- In a hot-water circulator whose rotor runs in the pumped water, this shell keeps the water off the stator and lets the magnetic field through.
- Datum: the front face of its rim. Depths run back along the shaft.
- The rim centres the rotor unit in a 98 mm register. An O-ring, 94 mm bore and 2 mm cord, seals on its front face, round a 92.5 mm plate.
- That plate's 45.08 mm cup grips the can at 15.5 to 22 mm.
- Behind the rim come a 1.5 mm steel backing shell, free in shape, and a housing with a 90.5 mm mouth.
- Stator: 46.2 mm bore, from 37.5 to 77.5 mm. Rotor: 44.2 mm across, ending at 80.5 mm.
- A bearing holder with an 18 mm nose and 26 mm shoulder seats against the inside of the end, at 101.5 mm. The housing's end wall starts at 102.5 mm.
- Water at 2 to 110 °C and 10 bar.
- 100,000 a year.

The can lies in the motor's magnetic gap, so its wall must be thin and hardly magnetic. I deep draw it from 0.5 mm stainless 304, in one piece without a seam along the barrel.

- **Barrel:** 46 mm outside and 45 mm inside. That leaves 0.1 mm a side to the stator and 0.4 mm to the rotor. Hoop stress at 10 bar is 1 MPa × 22.75 / 0.5 = 46 MPa.
- **Front:** a cone 13 mm deep joins barrel and rim. A flat front would bend too much: even a 1.5 mm flat backing ring would see about 0.47 × 1 × 45.25² / 1.5² = 430 MPa. The backing shell follows the cone.
- **Rim:** 97.9 mm across, so it centres within 0.05 mm a side. It is flat from 90.5 mm outward, where the housing clamps it and the O-ring seals.
- **Rear:** a second cone, 9 mm deep, shrinks the flat end to the holder's 26 mm shoulder. The hole is 18 mm.
- **Bends:** 3 to 8 mm radius at mid-sheet, to suit drawing.

The knuckles need a proof test.

The model, in OpenSCAD:

```openscad
// Rotor can. z runs back along the shaft from the middle of the rim's sheet, so the rim's front face is at z = -0.25.

$fn = 180;

REGISTER_D = 98;
SEAT_Y = 26;
BEARING_L = 14;
REAR_BEARING_Y = 113;
HOLDER_D = 26;
HOLDER_FLOOR = 2;
NOSE_D = 18;
CAN_D = 46;
CAN_T = 0.5;
PLATE_T = 1.5;
RIM_PLAY = 0.1;
CAN_CONE = 13;
CONE_R = 44;
END_CONE = 9;
CAN_Y = SEAT_Y + PLATE_T;
CAN_END_Y = REAR_BEARING_Y + BEARING_L + HOLDER_FLOOR;
CAN_DEPTH = CAN_END_Y - CAN_Y;
CAN_R = (CAN_D - CAN_T) / 2;
// (radius, height), or (radius, height, bend radius) where the sheet is bent
CAN_LINE = [[NOSE_D / 2, CAN_DEPTH], [HOLDER_D / 2 + 1.3, CAN_DEPTH, 3], [CAN_R, CAN_DEPTH - END_CONE, 8],
            [CAN_R, CAN_CONE, 4], [CONE_R, 0, 4.5], [(REGISTER_D - RIM_PLAY) / 2, 0]];
BEND_STEPS = 12;

function xy(p) = [p[0], p[1]];

// Unit normal on the right of the way from p to q.
function normal(p, q) = let (d = xy(q) - xy(p)) [d[1], -d[0]] / norm(d);

// The bend at p between normals a and b, moved by half to the right.
function bend(p, a, b, half) =
    let (r = sign(cross(a, b)) * p[2],
         centre = xy(p) - r * (a + b) / (1 + a * b),
         start = atan2(a[1], a[0]),
         turn = atan2(cross(a, b), a * b))
    [for (i = [0 : BEND_STEPS])
        let (t = start + turn * i / BEND_STEPS)
        centre + (r + half) * [cos(t), sin(t)]];

// One face of the sheet, at distance half to the right of its middle line.
function side(line, half) =
    let (n = len(line) - 1)
    concat(
        [xy(line[0]) + half * normal(line[0], line[1])],
        [for (i = [1 : n - 1])
            each bend(line[i], normal(line[i - 1], line[i]), normal(line[i], line[i + 1]), half)],
        [xy(line[n]) + half * normal(line[n - 1], line[n])]
    );

function reversed(list) = [for (i = [len(list) - 1 : -1 : 0]) list[i]];

// A sheet of even thickness along a line of (radius, height), revolved about z.
module turned_sheet(line, thickness) {
    rotate_extrude()
        polygon(concat(side(line, thickness / 2), reversed(side(line, -thickness / 2))));
}

turned_sheet(CAN_LINE, CAN_T);
```
